Three rocking shafts raise a transfer's lift frame. This is the body of one; all are alike. Datum: its middle, y along the axis.

Arms of 90 radius sit at y ±558 and levers of 144 radius at y −300 and −495; they are plates that can be bored to suit and welded. End flanges 12.7 thick have their outer faces at y ±604.7 and carry stub shafts in bearings at y ±670.

During a lift each arm carries 6 kN downward. A rod pushes the lever at −300 sideways with 12.5 kN, and the other lever pushes back with 5 kN. The shaft rocks 39°, 800,000 times up and down. Both arms must rise together within 0.5 mm. A radius of 85 is free round the axis, but only 62 close beside each arm, where the lift frame's lugs pass. Sixty a year.

Both arms are driven from levers near one end, so the body must be stiff in twist and must also bend little under the rods. A round tube does both for little weight.

I take 101.6 × 4.76 in S235. The far arm's 6 kN × 90 mm = 540 N·m acts over 858 mm. With J = 3.40 million mm⁴ the twist is 0.0017 rad, so that arm lags by 0.15 mm.

Bending governs strength. Between the bearings the rods give 2.7 kN·m sideways and the arms 0.7 kN·m downward, 2.8 kN·m together. Over 33,500 mm³ that is 84 MPa, which I keep low because the levers' welds lie there.

The tube is sawn to 1,184, square, so that its ends meet the flanges at ±592. It has no holes or steps, and arms and levers can slide to any place on it before welding.

CAD program (build123d, mm):

```python
"""Torque tube. The origin is its middle; the axis, y in the brief, is z here."""

from build123d import *

WALL = 4.76
TORQUE_D = 101.6
TORQUE_HALF = 592


def turned(points):
    """A half section of (radius, z) points, revolved about z."""
    with BuildPart() as piece:
        with BuildSketch(Plane.XZ):
            with BuildLine():
                Polyline(points, close=True)
            make_face()
        revolve(axis=Axis.Z)
    return piece.part


def flank(r, z0, z1, edge):
    """A cylinder's line, chamfered at both ends: toward the axis, or with a negative edge away from it."""
    return [(r - edge, z0), (r, z0 + abs(edge)), (r, z1 - abs(edge)), (r - edge, z1)] if edge else [(r, z0), (r, z1)]


outer = TORQUE_D
inner = TORQUE_D - 2 * WALL
z0 = -TORQUE_HALF
z1 = TORQUE_HALF
edge = 0.0
lead_in = 0.0

result = turned(flank(outer / 2, z0, z1, edge) + flank(inner / 2, z0, z1, -lead_in)[::-1])
```
